An encoder reads a motor's angle from a disc magnet, 6 mm in diameter and 2.5 mm thick, that must turn with the steel shaft at up to 2,300 rpm. The shaft's end has a central hole of 5 mm diameter and 7.5 mm depth, and the sensor's face lies about 5 mm beyond that end, on the axis, and wants about 1 mm of air to the magnet. The holder turns inside a fixed 20 mm hole, and 4,000 are needed a year.

Steel next to the magnet would draw its field away from the sensor, so the holder is brass, which is not magnetic and turns quickly from bar.

The head is 4 mm high, which puts the magnet's face about 1 mm from the sensor. A pocket of 6.05 mm diameter and 2.5 mm depth takes the magnet flush and leaves 1.5 mm of brass between it and the shaft. The head is 10 mm across, so it has 5 mm of room all round in the fixed hole.

A stem of 4.95 mm diameter and 6 mm length goes into the shaft. Both joints have 0.05 mm of play for adhesive. The shaft's hole is 1.5 mm deeper than the stem, so the head seats on the shaft's face and sets the height.

The part in build123d (millimetres):

```python
"""Magnet holder."""

from build123d import *

SLIP = 0.05  # play on the diameter, taken off the stem and added to the magnet's pocket
HOLDER_D, HOLDER_H, STEM_D, STEM_L, SENSE_D, SENSE_T = 10, 4, 5, 6, 6, 2.5


def chamfered(profile):
    """The corners (radius, z) of a turned profile, with its chamfers cut."""
    corners, points = [Vector(p[0] / 2, p[1]) for p in profile], []
    for k, (p, corner) in enumerate(zip(profile, corners)):
        ways = (corners[k - 1], corners[(k + 1) % len(corners)])
        points += [corner + (way - corner).normalized() * p[2] for way in ways] if len(p) > 2 else [corner]
    return [(p.X, p.Y) for p in points]


def half_section(profile):
    with BuildSketch(Plane.XZ) as section:
        with BuildLine():
            Polyline(*chamfered(profile), close=True)
        make_face()
    return section.sketch


HOLDER = [(0, -STEM_L), (STEM_D - SLIP, -STEM_L, 0.4), (STEM_D - SLIP, 0), (HOLDER_D, 0), (HOLDER_D, HOLDER_H, 0.3),
          (SENSE_D + SLIP, HOLDER_H, 0.3), (SENSE_D + SLIP, HOLDER_H - SENSE_T), (0, HOLDER_H - SENSE_T)]

with BuildPart() as holder:
    revolve(half_section(HOLDER), Axis.Z)

result = holder.part
```
